This is the outboard half of a round fender on a vertical post, low down on a floating water sampler. It keeps piers at least 50 mm from the post's axis. Its mating half on the other side has the same outline, and the two are strapped together round the post. Datum: the fender's centre, on the post's axis. The post is 18 mm across. Above, a clamp begins at 35 mm; it reaches 12.5 mm outboard and 21.5 mm to one side. Below, a pipe elbow 24 mm across has its mouth at 44 mm and turns away from this half. The fender is under water during sampling, where any lift would tip the frame, so it must fill as it goes in and empty as it comes out. One per sampler, 10 a year.

Foam would be simple, but a 118 mm ball of it would push up with about 8 N just where lift does harm. I print a hollow PETG half shell with a 2 mm wall and let the water in.

The parting face is set back 1.5 mm, so two such halves leave a 3 mm gap all round. A shallow bow in that face, 56 mm long and 2 mm deep, widens it for flooding and draining. There is also an 8 mm air hole near the top.

Two 3 mm ribs with saddles of 9 mm radius sit on the post and carry a knock into it. The upper one ends at 35 mm, right under the clamp, and the lower one at 44 mm, on the elbow's mouth, so the fender can't creep along the post. Above the upper rib a notch 44 mm wide and 14 mm deep clears the clamp. Below the lower one a 12.2 mm deep relief clears the elbow.

CAD program (build123d, mm):

```python
"""Orange float right."""

from build123d import *

PIPE_D = 18
FITTING_D = 24
FITTING_REACH = 36
AXIS_Z = 122
ORANGE_R = 59
ORANGE_Z = 202
ORANGE_GAP = 3
ORANGE_WALL, ORANGE_RIB = 2, 3
ORANGE_SLIT_AT, ORANGE_SLIT_L, ORANGE_SLIT_DEPTH = 4, 56, 2
ORANGE_HOLE_D, ORANGE_HOLE_TILT, ORANGE_HOLE_TURN = 8, 27, 25
NOTCH_W, NOTCH_AT, NOTCH_DEPTH, NOTCH_R, RELIEF_W = 44, 35, 14, 7, 38
FITTING_ROOM = FITTING_D / 2 + 0.2
X = Vector(1, 0, 0)
Y = Vector(0, 1, 0)


def facing(origin, direction, x_dir=None):
    return Location(Plane(origin, x_dir=x_dir, z_dir=direction))


ORANGE_RELIEF_AT = ORANGE_Z - AXIS_Z - FITTING_REACH


def make_orange_half(notch_depth):
    """A hollow half, which floods by the slit: it fends the post and gives no lift down here, where lift would upset the floating frame.
    The post lies along x, which points up, in the saddles of two ribs. The tee clamp sits in the notch, the bottom elbow in the relief."""
    slit_r = (ORANGE_SLIT_L**2 / 4 + ORANGE_SLIT_DEPTH**2) / (2 * ORANGE_SLIT_DEPTH)
    with BuildPart() as half:
        with BuildSketch():
            Circle(ORANGE_R)
            Circle(ORANGE_R - ORANGE_WALL, mode=Mode.SUBTRACT)
            with Locations((NOTCH_AT - ORANGE_RIB / 2, 0), (ORANGE_RIB / 2 - ORANGE_RELIEF_AT, 0)):
                Rectangle(ORANGE_RIB, 2 * ORANGE_R)
            Circle(ORANGE_R, mode=Mode.INTERSECT)
            split(bisect_by=Plane.ZX.offset(PIPE_D / 2))
        revolve(axis=Axis.X, revolution_arc=180)
        split(bisect_by=Plane.XY.offset(ORANGE_GAP / 2))
        for middle, width, depth in ((NOTCH_AT + ORANGE_R / 2, NOTCH_W, notch_depth), (-ORANGE_RELIEF_AT - ORANGE_R / 2, RELIEF_W, FITTING_ROOM)):
            with BuildSketch():
                with Locations((middle, 0)):
                    RectangleRounded(ORANGE_R, width, NOTCH_R)
            extrude(amount=depth, mode=Mode.SUBTRACT)
        with Locations(facing((ORANGE_SLIT_AT, 0, ORANGE_GAP / 2 + ORANGE_SLIT_DEPTH - slit_r), Y, X)):
            Cylinder(slit_r, 3 * ORANGE_R, mode=Mode.SUBTRACT)
    return half.part


with BuildPart() as half:
    add(make_orange_half(NOTCH_DEPTH))
    with Locations(Rot(-ORANGE_HOLE_TURN, 0, 0) * Rot(0, 90 - ORANGE_HOLE_TILT, 0) * Pos(0, 0, ORANGE_R)):  # air hole
        Cylinder(ORANGE_HOLE_D / 2, 4 * ORANGE_WALL, mode=Mode.SUBTRACT)

result = half.part
```
